- Trim that covers the raw top edge of an instrument's left wall and turns the rear corner. Hands and bottles brush against it.
- Datum: wall's outer face x = 0 (inward positive), cabinet's rear face y = 0, top of wall z = 0.
- The wall's top flange is 16 wide and 2 thick. Two 2.9 × 9.5 self-tapping screws come up through it at x 7, y 60 and 320.
- An outer cover with square upright corners stands out to x -13.5, back to y -1.7 and forward to y 376; the rim has to cap it.
- The rear panel is 1.2 thick and ends at z 0. Its top edge has a notch 13.4 wide and 3.5 deep at x 47, which should be filled.
- A second rim carries on along the back from x 77.3, with its top at z 12.
- The basin of a bottle tray, lower down, starts at x 25.7.
- Make 600 a year.

The rim has to follow an L, hide two screws and match its neighbour's height, which suits a moulding. I use ABS with a 2.2 mm wall, open underneath, so it parts at its lower edge and needs no slide.

The long arm is 31.5 mm wide. It overhangs the cover by 1 mm outside and ends 8.7 mm short of the tray's basin inside. The short arm runs along the back to x 76.7, which leaves a 0.6 mm seam to the next rim.

A 30 mm arm would stop at x 15.5, and the flange's raw edge would stand out by 0.5 mm where hands reach into the tray. So the arm runs to x 17 and covers that edge by 1 mm.

Two bosses stand inside the long arm. The screws enter them by 7.5 mm from below, so no screw shows on top. But the bosses' walls are 2.1 mm thick where they meet the 2.2 mm roof, and the usual limit is 60% of it, so with a plain root a sink mark would show over each. The roof therefore has a groove 1.5 mm wide and 0.7 mm deep round each boss's root, and the screw's hole runs as deep into the roof. The largest ball that fits into the root is then 2.3 mm, where a plain root would hold one of 2.8 mm. That is still a little more than the roof's 2.2 mm, so the top is textured to hide what is left. The next rim needs the same texture to match. The short arm has no screw. A lug 11 mm wide reaches down 3.5 mm into the rear panel's notch and fills most of it.

The top edges are rounded to 4.5 mm for hands, the corners in plan to 6 mm, and the sides have 1° of draft.

The 6 mm corners leave the cover's square ones bare, by 1.4 mm in front and 2.2 mm behind, and the cover's rear end stands up to 0.7 mm out past the rim. The rim keeps its round corners for hands and lies flush with the next rim behind, so I ask the cover's designer for a change before the two are made. The cover must end at y 0 behind from z -560 up, and its upright corners must be rounded to 6 mm outside and 3.5 mm inside. Below z -560 its rear end must stay where it is, because the cover hooks under the wall there and its 2.5 mm end wall would run into the wall's bottom bend. With that change the rim caps the cover, by 1 mm behind and flush in front.

The part in CadQuery (millimetres). The model doesn't show the texture, and it doesn't include the cover or its changes:

```python
"""Side rim, with a textured top. The brief's datum lies at x -256.5, y 0, z 618 here."""

import cadquery as cq

TOP = 618
DEPTH = 372
TAB = 11
TAB_Z = 614.5
TOP_TABS = (-209.5, -155, -1, 193.5)
COVER_Y = (-2, DEPTH + 4)
RIM_TOP = 630
RIM_WALL = 2.2
RIM_ROUND = 4.5
RIM_Y = (-1, 15)
RIM_SEAM = -179.5
SIDE_RIM_X = (-271, -239.5)  # 1 past the cover, and 1 past the flange's raw edge
SIDE_RIM_SCREWS = [(-249.5, 60), (-249.5, 320)]
BOSS_GROOVE = (9.5, 0.7)  # outside diameter and depth, in the roof round a boss's root


def turned(steps, origin):
    """Revolves (diameter, z) steps about z at the origin."""
    points = [(0, steps[0][1]), *[(d / 2, z) for d, z in steps], (0, steps[-1][1])]
    return cq.Workplane("XZ", origin=origin).polyline(points).close().revolve(360, (0, 0), (0, 1))


def screw_boss(body, origin, height):
    """A moulded boss for a 2.9 self-tapping screw, standing on the origin."""
    body = body.union(turned([(6, 0), (6.5, height)], origin))
    return body.cut(turned([(2.4, 0), (2.2, 10.5)], origin))  # as deep as the groove round its root


def rim_lugs(body, tabs):
    """The lugs that fill the notches of the rear panel's tabs."""
    for x in tabs:
        lug = (
            cq.Workplane("YX", origin=(x, 0.4, TOP + 2))
            .rect(1.5, TAB)
            .extrude(TOP + 2 - TAB_Z, taper=1)
        )
        body = body.union(lug)
    return body


def side_rim_body(inset):
    (x0, x1), (y0, y1), seam, front_end = SIDE_RIM_X, RIM_Y, RIM_SEAM - 0.3, COVER_Y[1]
    r = 6
    plan = (
        cq.Workplane("XY", origin=(0, 0, TOP))
        .moveTo(seam, y0)
        .lineTo(seam, y1)
        .lineTo(x1 + r, y1)
        .tangentArcPoint((x1, y1 + r), relative=False)
        .lineTo(x1, front_end - r)
        .tangentArcPoint((x1 - r, front_end), relative=False)
        .lineTo(x0 + r, front_end)
        .tangentArcPoint((x0, front_end - r), relative=False)
        .lineTo(x0, y0 + r)
        .tangentArcPoint((x0 + r, y0), relative=False)
        .close()
    )
    if inset:
        plan = plan.offset2D(-inset)
    body = plan.extrude(RIM_TOP - TOP - inset, taper=1)
    return body.faces(">Z").edges("not >X").fillet(RIM_ROUND - inset)


rim = side_rim_body(0).cut(side_rim_body(RIM_WALL))
rim = rim_lugs(rim, TOP_TABS[:1])
(groove, depth), roof = BOSS_GROOVE, RIM_TOP - TOP - RIM_WALL
for x, y in SIDE_RIM_SCREWS:
    rim = rim.cut(turned([(groove, roof - 1), (groove, roof + depth)], (x, y, TOP)))
    rim = screw_boss(rim, (x, y, TOP), RIM_TOP - TOP - 1)

result = rim
```
